- **Purpose:** hold a worm gearbox and its motor (11 kg together) to the inner face of a steel track beam, with the track's sprocket overhung on the far side.
- **Datum:** the sprocket's axis.
- **Beam:** top rear corner 90 mm ahead and 59 mm below. On it stand two gussets, 70 mm high, 110 and 192 mm ahead, which meet this part; so does a frame leg, 150 mm ahead and 42 mm below.
- **Gearbox:** four M8 bolts on a 95 mm circle, at 45 degrees to the vertical. A separate ring, 116 mm across, centres it. A 38 mm spacer turns on the axis and must pass.
- **Track:** its inner surface runs round the axis at 84 mm radius, overlapping this part's plane.
- **Load:** 200 N m about the axis, and 3.4 kN of forward pull acting 66 mm outboard of the beam's inner face.
- **Volume:** 600 a year, outdoors.

The pull acts to one side of the plate, so bending out of its plane decides the thickness. With 12 mm the lever is 72 mm and the moment 245 N m. Through the front pair of bolt holes about 134 mm of height is left, which gives 76 MPa. An 8 mm plate would reach about 167 MPa, too much beside welds that see every start and stop.

It is flat S235, laser cut and welded to beam, gussets and leg. Its rear end is rounded to 70 mm about the axis, which keeps it 14 mm inside the track. The front end reaches past both gussets and down over the beam's flank, for long welds.

A 60 mm hole clears the spacer by 11 mm all round. The four 9 mm bolt holes are drilled together with the centring ring once that is welded on, so that the two line up.

The model, in build123d:

```python
"""Drive plate. It is drawn in the machine's coordinates: the sprocket's axis is at y = 478, z = 245, ahead is -y and up is +z. x = 0 is the middle of its thickness."""

from math import acos, atan2, cos, hypot, radians, sin
from build123d import *

BEAM_TOP = 186
DRIVE_PLATE_T = 12
GUSSET_Y = (286, 368)
GUSSET_H = 70
SPROCKET_Y = 478
SPROCKET_Z = 245
GEAR_PCD = 95
CUT = Mode.SUBTRACT


def wrapped(circles, grow=0):
    """What a band encloses that is drawn taut round circles (x, y, r), listed anticlockwise."""
    on = lambda c, a: (c[0] + (c[2] + grow) * cos(a), c[1] + (c[2] + grow) * sin(a))
    pairs = list(zip(circles, circles[1:] + circles[:1]))
    turns = [atan2(b[1] - a[1], b[0] - a[0]) - acos((a[2] - b[2]) / hypot(b[0] - a[0], b[1] - a[1])) for a, b in pairs]
    with BuildSketch() as sketch:
        with BuildLine():
            for (a, b), turn, then in zip(pairs, turns, turns[1:] + turns[:1]):
                Line(on(a, turn), on(b, turn))
                ThreePointArc(on(b, turn), on(b, turn + (then - turn) % radians(360) / 2), on(b, then))
        make_face()
    return sketch.face()


def rounds(d, z0, z1, at=((0, 0),), mode=Mode.ADD, plane=Plane.XY):
    """Round bosses along the plane's normal."""
    with Locations([Location(plane) * Pos(x, y, (z0 + z1) / 2) for x, y in at]):
        Cylinder(d / 2, abs(z1 - z0), mode=mode)


def holes(d, at=((0, 0),), z=(-1000, 1000), plane=Plane.XY):
    rounds(d, *z, at, CUT, plane)


def ring(count, d, start=0, centre=(0, 0)):
    return [(centre[0] + d / 2 * cos(radians(start + 360 * k / count)), centre[1] + d / 2 * sin(radians(start + 360 * k / count))) for k in range(count)]


SIDE = Plane.YZ

centre = (SPROCKET_Y, SPROCKET_Z)
with BuildPart() as plate:
    extrude(SIDE * wrapped([(GUSSET_Y[0], 150, 10), (400, 150, 10), (*centre, 70), (GUSSET_Y[0], BEAM_TOP + GUSSET_H - 4, 10)]), DRIVE_PLATE_T / 2, both=True)
    holes(60, [centre], plane=SIDE)
    holes(9, ring(4, GEAR_PCD, 45, centre), plane=SIDE)

result = plate.part
```
